The tilting head of a robot's wrist turns in a fork, and on one side this hollow journal supports it while a gear shaft runs through its middle. From the wrist's centre outward, it bolts to the head's aluminium cheek at 44 mm, which has a 38 mm pilot bore 24 mm deep, an O-ring round its mouth in a groove 43.6 mm across and 1.6 mm deep, and five M5 threads at 51.4° steps on a 51 mm circle; a lip seal for a 62 mm track lies from 46.5 to 51.5 mm, a 65 × 85 × 10 mm bearing from 52 to 62 mm, whose inner ring must slide on, and a gear turns from 68 mm on. The inner shaft needs two 15 × 35 × 11 mm angular bearings, back to back and in line, and loads them with 2.6 kN at 31 mm and 0.9 kN at 74 mm; 1,500 are made a year, and oil must not escape.

Seal, outer bearing and two inner bearings share 26 mm of length, so they are nested. The outside steps up from a 38 mm pilot to the 62 mm seal track, the 65 mm bearing seat and a 70 mm shoulder. The seat is 6 µm under size, so the fork's bearing slides on, and the smaller track passes through that bearing freely. A long chamfer at the track's end spares the seal's lip.

Inside, two 35 mm seats at the ends leave a 4 mm lip between them, with a 29 mm bore. The lip holds the outer rings apart, which suits bearings set back to back.

Five screw holes fit between the inner seats and the outside. Their 3.5 mm low heads, each on a 1 mm bonded sealing washer, sink to the end face, 2 mm short of the gear. Without the washers, oil would run down the holes and out at the cheek, beyond its O-ring. Little metal remains outside them: 2.2 mm between the heads' sinks and the bearing seat, 2.75 mm between the holes and the seal track, and 0.75 mm where the track's chamfer meets the cheek. So the piece is 42CrMo4 rather than aluminium. It is turned and drilled, then seats and seal track are ground, with the two inner bores in line.

The model, in CadQuery:

```python
"""Trunnion."""

import math
import cadquery as cq


def polar(r, degrees):
    return r * math.cos(math.radians(degrees)), r * math.sin(math.radians(degrees))


def h5(bore):
    """A seat that its inner ring is pushed onto by hand."""
    return bore - (0.004 if bore < 30 else 0.006)


def n7(outside):
    """A bearing's press seat in a housing."""
    return outside - (0.016 if outside < 50 else 0.024)


LEAD_IN = 0.5
SEAL_CONE = (2, 4)  # deep, long: the lead-in of DIN 3760
SLIP = 0.04
CLEAR = 5.5
SINK = 9.5
BODY_HALF = 44
HUB_TRACK, EAR_BEARING, TRUNNION_END = 62, 52, 66  # the seal's track passes freely through the bearing
BEVEL_BEARING = 11  # the width of each 7202 in the trunnion
HUB_CIRCLE = 51
HUB_BOLTS = [polar(HUB_CIRCLE / 2, 180 + 360 * k / 7) for k in range(7) if k not in (3, 4)]  # five of seven equal steps

start = 40
spigot = (38 - SLIP) / 2
track = HUB_TRACK / 2
journal = h5(65) / 2
flange = 70 / 2
seat = n7(35) / 2
shoulder = 29 / 2

# (r, z) corners, with a lead-in chamfer on each outside corner
outer = [
    (spigot - LEAD_IN, start),
    (spigot, start + LEAD_IN),
    (spigot, BODY_HALF),
    (track - SEAL_CONE[0], BODY_HALF),
    (track, BODY_HALF + SEAL_CONE[1]),
    (track, EAR_BEARING),
    (journal - LEAD_IN, EAR_BEARING),
    (journal, EAR_BEARING + LEAD_IN),
    (journal, EAR_BEARING + 10),
    (flange - LEAD_IN, EAR_BEARING + 10),
    (flange, EAR_BEARING + 10 + LEAD_IN),
    (flange, TRUNNION_END - LEAD_IN),
    (flange - LEAD_IN, TRUNNION_END),
]
inner = [
    (seat + LEAD_IN, TRUNNION_END),
    (seat, TRUNNION_END - LEAD_IN),
    (seat, TRUNNION_END - BEVEL_BEARING),
    (shoulder + LEAD_IN, TRUNNION_END - BEVEL_BEARING),
    (shoulder, TRUNNION_END - BEVEL_BEARING - LEAD_IN),
    (shoulder, start + BEVEL_BEARING + LEAD_IN),
    (shoulder + LEAD_IN, start + BEVEL_BEARING),
    (seat, start + BEVEL_BEARING),
    (seat, start + LEAD_IN),
    (seat + LEAD_IN, start),
]

trunnion = (
    cq.Workplane("XZ")
    .polyline(outer + inner)
    .close()
    .revolve(360, (0, 0, 0), (0, 1, 0))
)

result = (
    trunnion
    .copyWorkplane(cq.Workplane("XY", origin=(0, 0, TRUNNION_END)))
    .pushPoints(HUB_BOLTS)
    .cboreHole(CLEAR, SINK, TRUNNION_END - 61.5)
)
```
